This is one of the two ends of a small wooden ornament box, 85 mm long, 60 wide and 68 high, whose corners are seen from all sides. Measured from the middle of the wall:
- Lid and base are 4 mm thick and lie 60 mm apart. Each has a notch in the middle of its edge, at least 4 mm deep and 14.2 wide, to locate this wall.
- The side walls are 4 mm thick and butt against the inner face. Each has a tab 14 mm high at mid-height, which comes through flush with the outside.
- Round-headed nails, 1 x 10 mm, go through this wall into each side wall, 28 mm out and 17 above and below the middle.
- Two more come down through the lid, 17 mm to each side.
- The lid is glued; the base must come off for repairs.
- Glue blocks sit in both inner corners.
- Dry, heated rooms and damp summers; 800 a year.

The wall has to find its own place against four neighbours, so all the locating goes into its outline. Laser-cutting from 4 mm walnut gives that without tooling. The board is 60 x 60 mm, with a tab of 14 x 4 at top and bottom for the lid and base, and a notch 4 deep and 14.2 high in each side for the side walls' tabs. The 0.2 mm of play lets the tabs go in without force.

The nails pass through 1 mm holes whose centres lie 2 mm from the edge, the middle of the side wall's thickness. The lid's nails reach 6 mm into the top edge, so 0.8 mm pilots are drilled 6.5 deep there; without them a nail could split a 4 mm edge. The outer edges that form the box's own edges are broken by 0.5 mm on the router. The inner face stays flat for the glue blocks.

The model, in OpenSCAD:

```openscad
// End wall.

$fn = 96;

BOX_W = 60;
BOX_H = 68;
PANEL = 4;
EDGE_BREAK = 0.5;
TAB_SHORT = 14;
TAB_PLAY = 0.2;
NAIL_OFF = 17;  // from the middle of the short and the upright edges
NAIL_D = 1;
NAIL_PILOT = 0.8;
NAIL_PILOT_DEPTH = 6.5;
INNER_H = BOX_H - 2 * PANEL;
SIDES = [-1, 1];
END_NAILS = [for (s = SIDES, t = SIDES) [s * (BOX_W - PANEL) / 2, t * NAIL_OFF]];
eps = 0.01;

// The room that a twist drill leaves, from z = 0 downward.
module drilled(d, depth) {
    rotate_extrude()
        polygon([[0, eps], [0, -depth - 0.3 * d], [d / 2, -depth], [d / 2, eps]]);
}

module end_outline() {
    difference() {
        union() {
            square([BOX_W, INNER_H], center = true);
            square([TAB_SHORT, BOX_H], center = true);
        }
        for (s = SIDES)
            translate([s * BOX_W / 2, 0])
                square([2 * PANEL, TAB_SHORT + TAB_PLAY], center = true);
    }
}

// A panel with its outer face up; the edges that are edges of the box are broken.
// The outline is given as a child.
module panel(length, width) {
    intersection() {
        hull() {
            linear_extrude(PANEL - EDGE_BREAK)
                square([length, width], center = true);
            linear_extrude(PANEL)
                square([length - 2 * EDGE_BREAK, width - 2 * EDGE_BREAK], center = true);
        }
        translate([0, 0, -eps])
            linear_extrude(PANEL + 2 * eps)
                children();
    }
}

END_PILOTS = [for (s = SIDES) [s * NAIL_OFF, INNER_H / 2, PANEL / 2]];

difference() {
    panel(BOX_W, BOX_H) end_outline();
    for (at = END_NAILS)
        translate([at[0], at[1], -eps])
            cylinder(d = NAIL_D, h = PANEL + 2 * eps);
    for (at = END_PILOTS)
        translate(at)
            rotate([-90, 0, 0])
                drilled(NAIL_PILOT, NAIL_PILOT_DEPTH);
}
```
